Fill the top of a flooded nose section with lift, to help keep the vehicle upright at 3000 m (30 MPa). Datum: the hull's axis and the fore face of the aft frame.

The next frame's face is at 470 mm. Overhead, the skin's inside radius falls from 445.5 mm at the aft frame to 441.0, 429.2 and 409.4 mm at each third of the way forward. An M10 rod runs lengthwise 268 mm above the axis and will hold the block. Instrument shelves begin 232 mm either side of the centre plane, 228 mm above the axis, and their cables rise to them from below. Leave everything under 150 mm free for other cables. The skin moves a few millimetres with pressure and temperature, and mustn't touch the block. Two a year.

Only foam rated for the depth keeps its lift here, so the block is syntactic foam of glass spheres in epoxy, which crushes over 45 MPa. It is cut from a cast section and then routed to the hull line.

The section has a flat floor 150 mm above the axis and 260 mm wide. From there the flanks slope out to 225 mm either side at 255 mm height, which leaves the shelves' cables their way up. Above that the sides are upright, 7 mm from the shelves.

The top is three cones instead of a double curve, with radii of 441.9, 437.4, 425.6 and 405.8 mm at their ends. That is simple to rout, and keeps at least 3.5 mm from the skin, or 3 mm once the block's lift has taken up the play on its rod.

The block is 469 mm long, 0.5 mm short of each frame, with an 11 mm hole for the rod.

On its one rod alone the block could turn, and a turn of only 1.4 degrees would bring an upper edge against the skin. So it is bonded to the aft frame, with a patch of two-part polyurethane sealant at each upper corner of its aft end. At 3000 m the foam shrinks by about half a percent, which draws each patch in by about 1 mm. That is too much for sealant in the 0.5 mm gap, so each corner has a pocket 50 mm wide and 4.5 mm deep, which makes the sealant 5 mm thick. The pockets are open at the top: the sealant is gunned in from above before the skin goes on, with the rod in place and the block set level. To take the block out, the patches are cut.

The part in build123d (millimetres):

```python
"""Crown foam. x runs forward from the tip of the vehicle's tail, so the aft frame's fore face is at x = 5640; z is up from the hull's axis."""

import math
from collections import namedtuple
from build123d import *

HULL_R = 450
SKIN = 5
TAIL_ROOT = 2720
NOSE_ROOT = 5620
TAIL_ARC = 8800
NOSE_ARCS = [(3400, 7), (1950, 22), (700, 46)]  # radius, and the slope at which it ends
PLATE = 20  # ring frames and bulkheads
TAIL_FRAME_X = 1880
TAIL_ROOT_X = TAIL_ROOT - PLATE
NOSE_FRAME_X = 6110
SONAR_FRAME_X = 6480
FOAM_INSET, FOAM_SIDE, FOAM_PLAY, FOAM_HOLE, ROD_R, TAIL_FOAM_X = SKIN + 3, 10, 0.5, 11, 268, 1560


def sin(a):
    return math.sin(math.radians(a))


def cos(a):
    return math.cos(math.radians(a))


def tan(a):
    return math.tan(math.radians(a))


def corners(points):
    """An outline's points, each with the middle of the arc that leads to it, if any. A third number is a chamfer, or if negative a radius."""
    out = []
    for k, p in enumerate(points):
        here = Vector(*p[:2])
        if len(p) == 2:
            out.append((here, None))
            continue
        back, on = ((Vector(*points[j % len(points)][:2]) - here).normalized() for j in (k - 1, k + 1))
        half = back.get_angle(on) / 2
        cut = p[2] if p[2] > 0 else -p[2] / tan(half)
        middle = None if p[2] > 0 else here + (back + on).normalized() * -p[2] * (1 / sin(half) - 1)
        out += [(here + back * cut, None), (here + on * cut, middle)]
    return out


def outline(points, plane=Plane.XY):
    marks = corners(points)
    edges = [Edge.make_three_point_arc(a, via, b) if via else Edge.make_line(a, b) for (a, _), (b, via) in zip(marks, marks[1:] + marks[:1]) if (b - a).length > 1e-6]
    face = Face(Wire(edges))
    return plane * (face if face.normal_at().Z > 0 else -face)


def both_sides(points):
    """An outline that is symmetric about its y axis, from its right half."""
    return points + [(-p[0], *p[1:]) for p in reversed(points) if p[0]]


def openings(cut):
    for x, y, d in cut:
        with Locations((x, y)):
            Circle(d / 2, mode=Mode.SUBTRACT)


Arc = namedtuple("Arc", "x r radius start end")  # centre, radius, and the slopes between which it runs


def hull_arcs():
    arcs, x, r, start = [Arc(TAIL_ROOT, HULL_R - TAIL_ARC, TAIL_ARC, -20, 0)], NOSE_ROOT, HULL_R, 0
    for radius, end in NOSE_ARCS:
        arcs.append(Arc(x - radius * sin(start), r - radius * cos(start), radius, start, end))
        x, r, start = arcs[-1].x + radius * sin(end), arcs[-1].r + radius * cos(end), end
    return arcs


ARCS = hull_arcs()


def hull_line(x, inset=0):
    """Radius and slope of the surface that lies inset below the outside."""
    if TAIL_ROOT <= x <= NOSE_ROOT:
        return HULL_R - inset, 0
    arc = next((a for a in ARCS if x <= a.x + (a.radius - inset) * sin(a.end)), ARCS[-1])
    slope = math.degrees(math.asin((x - arc.x) / (arc.radius - inset)))
    return arc.r + (arc.radius - inset) * cos(slope), slope


def hull_r(x, inset=0):
    return hull_line(x, inset)[0]


TAIL_BAY, NOSE_BAY = (TAIL_FRAME_X + PLATE, TAIL_ROOT_X), (NOSE_ROOT + PLATE, NOSE_FRAME_X)


def wedge(floor):
    """A sixth of the hull's section about the top, from a flat floor outward."""
    return both_sides([((r - 2 * FOAM_SIDE) * tan(30), r) for r in (floor, HULL_R)])


Foam = namedtuple("Foam", "x0 x1 section notch", defaults=(None,))
TAIL_ROOM, NOSE_ROOM, BOW_ROOM = ((x0 + FOAM_PLAY, x1 - FOAM_PLAY) for x0, x1 in (TAIL_BAY, NOSE_BAY, (NOSE_FRAME_X + PLATE, SONAR_FRAME_X)))
FOAMS = {
    "Aft foam": Foam(TAIL_FOAM_X, TAIL_FRAME_X, wedge(100)),
    "Tail foam": Foam(*TAIL_ROOM, wedge(175)),
    "Nose foam": Foam(*NOSE_ROOM, wedge(150)),
    "Crown foam": Foam(*NOSE_ROOM, both_sides([(130, 150), (225, 255), (225, HULL_R)])),
    "Bow foam": Foam(*BOW_ROOM, wedge(150)),
    "Strobe foam": Foam(*BOW_ROOM, wedge(150), (55, 92)),
}


def foam_line(foam):
    return [(x, round(hull_r(x, FOAM_INSET), 1)) for x in (round(foam.x0 + (foam.x1 - foam.x0) * k / 3, 1) for k in range(4))]


name = "Crown foam"

BOND, BOND_DEEP = 50, 4.5  # pockets for sealant in the upper corners of the aft end, which keeps the block from turning on its rod

foam = FOAMS[name]
side = foam.section[1][0]
edge = math.sqrt(foam_line(foam)[0][1] ** 2 - side**2)  # height of the upper corners
with BuildPart() as part:
    with BuildSketch(Plane.YZ.offset(foam.x0)):
        add(outline(foam.section))
        openings([(0, ROD_R, FOAM_HOLE)])
    extrude(amount=foam.x1 - foam.x0)
    revolve(outline([(foam.x0, 0), *foam_line(foam), (foam.x1, 0)]), Axis.X, mode=Mode.INTERSECT)
    if foam.notch:
        with Locations((foam.x0, 0, HULL_R / 2)):
            Box(2 * foam.notch[0], foam.notch[1], HULL_R, mode=Mode.SUBTRACT)
    with Locations(*((foam.x0, s * side, edge - BOND) for s in (1, -1))):
        Box(2 * BOND_DEEP, 2 * BOND, HULL_R, align=(Align.CENTER, Align.CENTER, Align.MIN), mode=Mode.SUBTRACT)

result = part.part
```
